- Job: lower of two flat plates that clamp the roots of a quadcopter's four folding arms. It fixes where each arm pivots, stops and locks.
- Datum: x = 0 on the centreline, nose toward −y. Points off the centreline come in ± pairs.
- Pivot bushes, foot Ø5.03 × 2.2 mm, pressed in: (31.36, −80.57) and (32.22, 15.47).
- Hardened stop dowels Ø3 m6, pressed in: (24.83, −69.70) and (28.97, 7.62).
- M3 lock screws: (15.25, −77) and (15.25, −1.5), each pulling 1.6 kN on a Ø7 washer. Pivot screws pull 500 N on the same washer.
- Arms point 12.5° ahead of square in front and 45° behind square at the rear. They are 15.4 mm wide.
- A driver must reach screw heads above the plate at (15.25, −55.75) and (15.25, −25.25).
- Cable ties are threaded and cut from below at (0, −60.5) and (0, −15.5); their holes are 14 mm apart.
- 28 N of thrust on each arm. −20 to 45 °C. 10,000 a year.

The plate's main duty is position: if pivot, dowel and lock hole drift apart, the lock screw won't enter when the arm is open. All three are therefore cut in one setting, with the press holes reamed to 5 and 2.97 mm.

It is milled from 2.5 mm phenolic laminate, which is light and insulates the wiring above. That thickness leaves the 2.2 mm bush foot 0.3 mm inside the lower face, so the pivot washer clamps the plate and not the bush. Under a lock washer the pressure is 1,600 N / 30 mm² = 53 MPa, which the laminate bears.

The outline follows the arms: it reaches 24 mm along the front ones and 31 mm along the rear ones from their lock holes, and narrows to 42 mm between them. It ends just behind the rear pivots, since nothing further back needs it.

Four 6 mm holes pass the driver. Two 20 × 6 mm slots give access to the ties.

The model, in FreeCAD:

```python
"""Bottom plate."""

import math
import FreeCAD as App
import Part
from FreeCAD import Vector

SIDES = (1, -1)  # left, right
M3_CLEAR = 3.2
DOWEL_D = 3
DOWEL_HOLE = 2.97
PLATE_T = 2.5
STACK_PITCH, STACK_Y = 30.5, -40.5  # standard 30.5 mm flight stack
ACCESS_D = 6  # driver holes under the stack screws


class Arm:
    def __init__(self, root, angle, pivot, fold):
        self.root = root
        self.angle = angle
        self.pivot = pivot
        self.fold = fold


FRONT = Arm(root=(15.25, -77), angle=-12.5, pivot=16.5, fold=87)
REAR = Arm(root=(15.25, -1.5), angle=45, pivot=24, fold=45)
ARM_ROOT_W = 15.4
BUSH_FOOT_D = 5
STOP_ACROSS = (ARM_ROOT_W + DOWEL_D) / 2  # open and folded, the front arm's rear edge meets its dowel
STOP_R = 8.5


def turned(x, y, angle):
    a = math.radians(angle)
    return x * math.cos(a) - y * math.sin(a), x * math.sin(a) + y * math.cos(a)


def on_arm(arm, along, across):
    """A point of the open left arm, in the frame's plan."""
    x, y = turned(along, across, arm.angle)
    return arm.root[0] + x, arm.root[1] + y


def both_sides(points):
    return [(side * x, y) for x, y in points for side in SIDES]


def square(pitch, y=0):
    return both_sides([(pitch / 2, y - pitch / 2), (pitch / 2, y + pitch / 2)])


LOCKS = both_sides([FRONT.root, REAR.root])
PIVOTS = both_sides([on_arm(arm, arm.pivot, 0) for arm in (FRONT, REAR)])
STOP_PLACES = {FRONT: (-STOP_ACROSS * math.tan(math.radians(FRONT.fold / 2)), STOP_ACROSS), REAR: turned(-STOP_R, 0, REAR.fold / 2)}  # about the pivot
STOPS = both_sides([on_arm(arm, arm.pivot + along, across) for arm, (along, across) in STOP_PLACES.items()])
STACK = square(STACK_PITCH, STACK_Y)
WAIST = [(*on_arm(FRONT, 24, -8.2), 1.5), (*on_arm(FRONT, 24, 7.7), 1.5), (21, -57, 6), (21, -8, 10)]
BOTTOM_EDGE = [(13, -91, 4), (20, -86.5, 4), *WAIST, (*on_arm(REAR, 31, -8.7), 2), (*on_arm(REAR, 31, 8.7), 2), (*on_arm(REAR, 9, 8.7), 5)]
TAIL_TIES = [(0, STACK_Y - 20), (0, STACK_Y + 25)]
TIE_WINDOW = (20, 6)  # in the bottom plate: each tie is threaded, closed and cut through it


def outline(corners):
    """A face through (x, y, radius) corners."""
    points = [Vector(x, y, 0) for x, y, radius in corners]
    arcs = []
    for i, corner in enumerate(points):
        radius = corners[i][2]
        back = (points[i - 1] - corner).normalize()
        ahead = (points[(i + 1) % len(points)] - corner).normalize()
        inward = (back + ahead).normalize()
        half_angle = back.getAngle(ahead) / 2
        reach = radius / math.tan(half_angle)
        middle = corner + inward * (radius / math.sin(half_angle) - radius)
        arcs.append((corner + back * reach, middle, corner + ahead * reach))
    edges = []
    for i, (start, middle, end) in enumerate(arcs):
        edges.append(Part.LineSegment(arcs[i - 1][2], start).toShape())
        edges.append(Part.Arc(start, middle, end).toShape())
    return Part.Face(Part.Wire(edges))


def mirrored(half):
    return half + [(-x, *rest) for x, *rest in reversed(half)]


BOTTOM_HOLES = {M3_CLEAR: LOCKS, BUSH_FOOT_D: PIVOTS, DOWEL_HOLE: STOPS, ACCESS_D: STACK}


def tie_windows():
    length, width = TIE_WINDOW
    r = width / 2
    x = length / 2 - r
    window = Part.Face(Part.Wire([
        Part.LineSegment(Vector(-x, -r, 0), Vector(x, -r, 0)).toShape(),
        Part.Arc(Vector(x, -r, 0), Vector(x + r, 0, 0), Vector(x, r, 0)).toShape(),
        Part.LineSegment(Vector(x, r, 0), Vector(-x, r, 0)).toShape(),
        Part.Arc(Vector(-x, r, 0), Vector(-x - r, 0, 0), Vector(-x, -r, 0)).toShape(),
    ]))
    return [window.translated(Vector(*place, 0)) for place in TAIL_TIES]


up = Vector(0, 0, PLATE_T)
part = outline(mirrored(BOTTOM_EDGE)).extrude(up)
for opening in tie_windows():
    part = part.cut(opening.extrude(up))
for diameter, places in BOTTOM_HOLES.items():
    for x, y in places:
        part = part.cut(Part.makeCylinder(diameter / 2, PLATE_T, Vector(x, y, 0)))

result = part
Part.show(result)
```
